This is the lower plate of a small quadcopter's frame; it ties four arms together and carries the power board. Datum: craft centre, z = 0 at the arms' undersides, arms on the diagonals.

- Arm roots: 18 mm wide, from 34 to 42 mm out. Each has two M3 holes 38 mm out, 12 apart, and between them a pocket 2.8 x 5.4 mm, long side across, 1.6 deep.
- M3 x 30 screws from above; 23.5 mm is used up above z = 0. Plain nuts, 2.4 high, go below.
- Power board: 36.6 mm square, underside at z = 0.1, with a tongue 16 wide to x = -30.3. Its spacers stand at z = -0.4 on a 30.5 mm square; M3 studs end at z = -3.3.
- Solder tails, 4.3 mm across, reach z = -2.5 at x = -25.5, y = ±3.6. The battery plug above them is pushed by hand.
- Ground at z = -8. Outdoor sun.
- 120 a year, no tooling budget.

The screws settle the thickness: 30 - 23.5 - 2.4 leaves 4.1 mm, so the plate is 4 mm. It is printed in ASA, which stands sun and needs no mould. It lies on its flat underside and everything rises from there, so it needs no supports; the arm screw holes are drilled to size.

Inside the rim the plate is sunk to a 1.2 mm floor, which clears the solder tails by 0.3 mm. Two crossed ribs, 14 mm wide and 1 mm higher, run from arm to arm. Four bosses flare from 8 to 11.4 mm on them and take brass inserts 4 mm across and 3 deep for the studs.

A push on the battery plug would bend the board's tongue. A prop 2 x 14 mm beside the tails and the rim under the tongue's end both stand 0.1 mm below the board and catch it.

Keys of 2.4 x 5 mm, 1.4 high, enter the arms' pockets with 0.2 mm of play a side, so each arm is located before its screws go in.

The part in FreeCAD (millimetres):

```python
"""Base plate. Here z = 0 is its flat underside, 4 mm below the arms' undersides."""

import math
import FreeCAD as App
import Part
from FreeCAD import Vector

BASE_T = 4
ARM_ANGLES = (45, 135, 225, 315)
PLATE_HALF = 35
WAIST_HALF = 13
CORNER_R = 42.3  # centre to the chamfered corner
BOLT_R = 38
BOLT_PITCH = 12
BOLT_HOLE = 3.2
TRAY_HALF, TRAY_CORNER = 29.3, 33  # the recess inside the rim
TRAY_FLOOR, RIB_TOP, RIB_W = 1.2, 2.2, 14
BOARD_PITCH = 30.5  # standard flight-stack pattern
BOSS_TOP, BOSS_D, BOSS_FOOT_D = 3.6, 8, 11.4
INSERT_D = 4
BOARD_INSERT_L = 3
KEY_L = 5
KEY_W = 2.4
KEY_H = 1.4
BEAM_W = 9
TONGUE_W = 16
XT_X = -25.5
XT_W = 8.1


def polar(r, angle):
    return r * math.cos(math.radians(angle)), r * math.sin(math.radians(angle))


def turned(x, y, angle):
    """The point (x, y) turned about the origin."""
    c, s = polar(1, angle)
    return x * c - y * s, x * s + y * c


def block(length, width, height, x, z, angle=0):
    """A box centred on (x, 0) and standing on z, then turned about the Z axis."""
    box = Part.makeBox(length, width, height, Vector(x - length / 2, -width / 2, z))
    return box.rotated(Vector(0, 0, 0), Vector(0, 0, 1), angle)


BOLTS = [turned(BOLT_R, side * BOLT_PITCH / 2, a) for a in ARM_ANGLES for side in (1, -1)]
BOARD_POSTS = [polar(BOARD_PITCH / math.sqrt(2), a) for a in ARM_ANGLES]


def plate_blank(blend):
    """A square with chamfered corners and a slight waist."""
    quarter = [(PLATE_HALF, WAIST_HALF), turned(CORNER_R, -BEAM_W, 45), turned(CORNER_R, BEAM_W, 45), (WAIST_HALF, PLATE_HALF)]
    points = [Vector(*turned(x, y, a - 45), 0) for a in ARM_ANGLES for x, y in quarter]
    blank = Part.Face(Part.makePolygon(points + points[:1])).extrude(Vector(0, 0, BASE_T))
    waist = [
        e for e in blank.Edges
        if e.BoundBox.ZLength > BASE_T / 2 and math.hypot(e.CenterOfMass.x, e.CenterOfMass.y) < CORNER_R - 2
    ]
    return blank.makeFillet(blend, waist)


def tray():
    square = block(2 * TRAY_HALF, 2 * TRAY_HALF, BASE_T, 0, TRAY_FLOOR)
    return square.common(block(2 * TRAY_CORNER, 2 * TRAY_CORNER, BASE_T, 0, TRAY_FLOOR, 45))


def flared_boss():
    foot = Vector(BOSS_FOOT_D / 2, 0, RIB_TOP)
    top = Vector(BOSS_D / 2, 0, BOSS_TOP)
    chord = top - foot
    sagitta = 2.4 - math.sqrt(2.4**2 - (chord.Length / 2) ** 2)
    inward = Vector(-chord.z, 0, chord.x).normalize()
    middle = (foot + top) * 0.5 + inward * sagitta
    sides = Part.makePolygon([top, Vector(0, 0, BOSS_TOP), Vector(0, 0, RIB_TOP), foot])
    flare = Part.Arc(foot, middle, top).toShape()
    profile = Part.Face(Part.Wire(sides.Edges + [flare]))
    return profile.revolve(Vector(0, 0, 0), Vector(0, 0, 1), 360)


plate = plate_blank(25).cut(tray())

# crossed ribs from arm to arm
added = [block(2 * TRAY_CORNER + 1, RIB_W, RIB_TOP - TRAY_FLOOR, 0, TRAY_FLOOR, angle) for angle in ARM_ANGLES[:2]]

# flared bosses under the boards
boss = flared_boss()
added += [boss.translated(Vector(x, y, 0)) for x, y in BOARD_POSTS]

# this prop and the rim take the push on the battery plug
added.append(block(2, TONGUE_W - 2, BASE_T - TRAY_FLOOR, XT_X + XT_W / 2 + 0.5, TRAY_FLOOR))

key = block(KEY_W, KEY_L, KEY_H, BOLT_R, BASE_T)
key = key.makeChamfer(0.4, [e for e in key.Edges if e.CenterOfMass.z > BASE_T + KEY_H - 0.01])
added += [key.rotated(Vector(0, 0, 0), Vector(0, 0, 1), angle) for angle in ARM_ANGLES]

plate = plate.multiFuse(added).removeSplitter()

holes = [Part.makeCylinder(BOLT_HOLE / 2, BASE_T, Vector(x, y, 0)) for x, y in BOLTS]
for x, y in BOARD_POSTS:
    holes.append(Part.makeCylinder(BOLT_HOLE / 2, BOSS_TOP, Vector(x, y, 0)))
    holes.append(Part.makeCylinder(INSERT_D / 2, BOARD_INSERT_L, Vector(x, y, BOSS_TOP - BOARD_INSERT_L)))
for hole in holes:
    plate = plate.cut(hole)

result = plate.removeSplitter()
Part.show(result)
```
